- Holds the bearings of a small drive shaft inside a robot's wrist, and is itself the journal on which the wrist bends.
- Datum: the wrist's centre. Distances run outward along the bend axis.
- Wrist, cast aluminium: 44 mm bore up to 40 mm, then a 68 mm recess up to 50 mm.
- Eight M6 screws, class 12.9, pass through here and the wrist into a reducer. They lie on a 56 circle at 30° steps, with none straight up and none within 30° of straight down.
- Shaft bearings: two, 15 × 32 × 9, at 28 to 37 and 59 to 68 mm, with inner rings pressed on the shaft. The shaft's collar between them is 19 mm across.
- Outer bearing, in the forearm: 40 × 68 × 15, from 53 to 68 mm, carrying up to 3 kN.
- 150 a year.

Screw heads decide the material. An M6 screw tightened to 15.5 kN presses on about 44 mm², or 350 MPa, too much for the cast wrist. A 67 mm steel flange, 6 mm thick, takes the heads and spreads their load. Between its neighbours each screw has a twelfth of the ring, about 130 mm², so the aluminium sees about 120 MPa, a third as much.

The rest is one turned C45 sleeve. Its inner end, 43.97 mm across, centres in the wrist's bore. Its outer end is the 40 mm journal. The outer shaft bearing sits inside that journal, which leaves a 4 mm wall and saves length along the axis.

Both 32 mm seats and the journal are ground and give a slide fit, since each bearing is already pressed on its other ring. The 28 mm bore between the seats forms their shoulders and clears the shaft's collar; 0.1 mm of end play keeps the bearings from being squeezed. The screw holes are drilled in a jig.

The model, in CadQuery:

```python
"""Bevel cartridge. The origin is the wrist's centre; z runs outward along the bend axis, and x points straight up."""

import math
import cadquery as cq


def polar(d, count, first=0, centre=(0, 0)):
    turns = [math.radians(first + 360 * k / count) for k in range(count)]
    return [(centre[0] + d / 2 * math.cos(t), centre[1] + d / 2 * math.sin(t)) for t in turns]


CLEARANCE = 6.6  # M6
FIT = 0.03  # off a spigot
JOURNAL = 0.01  # off the ground journal (g5), and on the ground 32 mm seats for the shaft bearings, so that the rings slide

MITRE_BACK = 28
FORK_SIDE = 68
CARTRIDGE_Y = 40
CARTRIDGE_FACE = 46
J5_OUTPUT_SCREWS = [s for k, s in enumerate(polar(56, 12)) if k not in (0, 5, 6, 7)]  # through the steel cartridge and the wrist; none straight up, where the wrist has a dowel, nor round straight down, where its neck is
FORK_BEARING = (40, 68, 15)
CROSS_BEARING = (15, 32, 9)
GEAR_ROOM = 44
CARTRIDGE_FLANGE = 67
END_PLAY = 0.1
CROSS_BEARINGS_Y = (MITRE_BACK, FORK_SIDE - CROSS_BEARING[2])
CROSS_COLLAR = (CROSS_BEARINGS_Y[0] + CROSS_BEARING[2], CROSS_BEARINGS_Y[1])
CROSS_SEAT, FORK_JOURNAL = (CROSS_BEARING[1] + JOURNAL) / 2, (FORK_BEARING[0] - JOURNAL) / 2  # slide fits: each bearing is pressed on one ring only
CARTRIDGE = [
    (16.5, MITRE_BACK),
    (21.5, MITRE_BACK),
    ((GEAR_ROOM - FIT) / 2, MITRE_BACK + 0.5),
    ((GEAR_ROOM - FIT) / 2, CARTRIDGE_Y),
    (CARTRIDGE_FLANGE / 2, CARTRIDGE_Y),
    (CARTRIDGE_FLANGE / 2, CARTRIDGE_FACE),
    (22, CARTRIDGE_FACE),
    (22, FORK_SIDE - FORK_BEARING[2]),
    (FORK_JOURNAL, FORK_SIDE - FORK_BEARING[2]),
    (FORK_JOURNAL, FORK_SIDE - 0.5),
    (19.5, FORK_SIDE),
    (16.5, FORK_SIDE),
    (CROSS_SEAT, FORK_SIDE - 0.5),
    (CROSS_SEAT, CROSS_COLLAR[1] - END_PLAY),
    (14, CROSS_COLLAR[1] - END_PLAY),
    (14, CROSS_COLLAR[0]),
    (CROSS_SEAT, CROSS_COLLAR[0]),
    (CROSS_SEAT, MITRE_BACK + 0.5),
]
CARTRIDGE_HOLES = (
    cq.Workplane("XY", origin=(0, 0, CARTRIDGE_FACE))
    .pushPoints(J5_OUTPUT_SCREWS)
    .circle(CLEARANCE / 2)
    .extrude(-(CARTRIDGE_FACE - CARTRIDGE_Y + 0.5))
)

result = (
    cq.Workplane("XZ")
    .polyline(CARTRIDGE)
    .close()
    .revolve(360, (0, 0), (0, 1))
    .cut(CARTRIDGE_HOLES)
)
```
